Round the power button of a prosthesis we want a glowing frame that shows it is on. Depths are measured from the cap's outer face.

The cap has a sloping dish, 20 mm square at the face and 1 mm deep. At its foot is an opening 16.7 mm square with corner radii of 4.65, and behind it an inner seat at 3.5 mm depth that faces inward. The button's key, 13.9 mm square, moves in the middle. Its silicone membrane, 19 mm square, lies at 4.5 mm and presses outward. Blue lamps sit on a board at 8.5 mm and shine through the membrane. Two screw posts beside the opening stand 19.8 mm apart.

The light should show evenly from outside, and the ring must not fall out or catch a finger. It sees rain and sunlight. We need 200 a year.

The ring is a light guide first, so it has to be translucent. At 200 a year I print it in clear resin, standing on its flange, without a mould. Such resin yellows in sunlight and then swallows blue light, so once it is fully cured its front edge gets a clear UV-blocking lacquer, which slows this.

The visible part is 16.4 mm square outside and 14.2 inside, a wall of 1.1 mm. That leaves 0.15 mm a side to the cap's opening and the same to the moving key. Its front edge stays 1 mm below the cap's face, flush with the foot of the dish, so that a finger on the key meets no step.

Behind, a flange 19 mm square and 1 mm thick fills the space between the cap's seat and the membrane. It is wider than the opening, so the ring cannot come out forward, and it fits between the screw posts. The flange also gathers the lamps' light over the whole frame and leads it into the wall. It is glued to the seat all round, because rain that enters the gap beside the wall would otherwise creep past it into the cap.

The part in CadQuery (millimetres):

```python
"""Light ring."""

import cadquery as cq

RING = 16.4
RING_W = 1.1
RING_R = 4.5
RING_SUNK = 1
KEY_SEAT = 3.5
KEY_FLANGE = 19
KEY_BOARD = 8.5


def square(side, radius, bottom, height):
    """A square block with rounded corners, standing on z = bottom."""
    return (
        cq.Workplane("XY", origin=(0, 0, bottom))
        .box(side, side, height, centered=(True, True, False))
        .edges("|Z")
        .fillet(radius)
    )


light = (
    square(RING, RING_R, -KEY_SEAT, KEY_SEAT - RING_SUNK)
    .union(square(KEY_FLANGE, RING_R, -KEY_SEAT - 1, 1))
    .cut(square(RING - 2 * RING_W, RING_R - RING_W, -KEY_BOARD, KEY_BOARD))
)

result = light
```
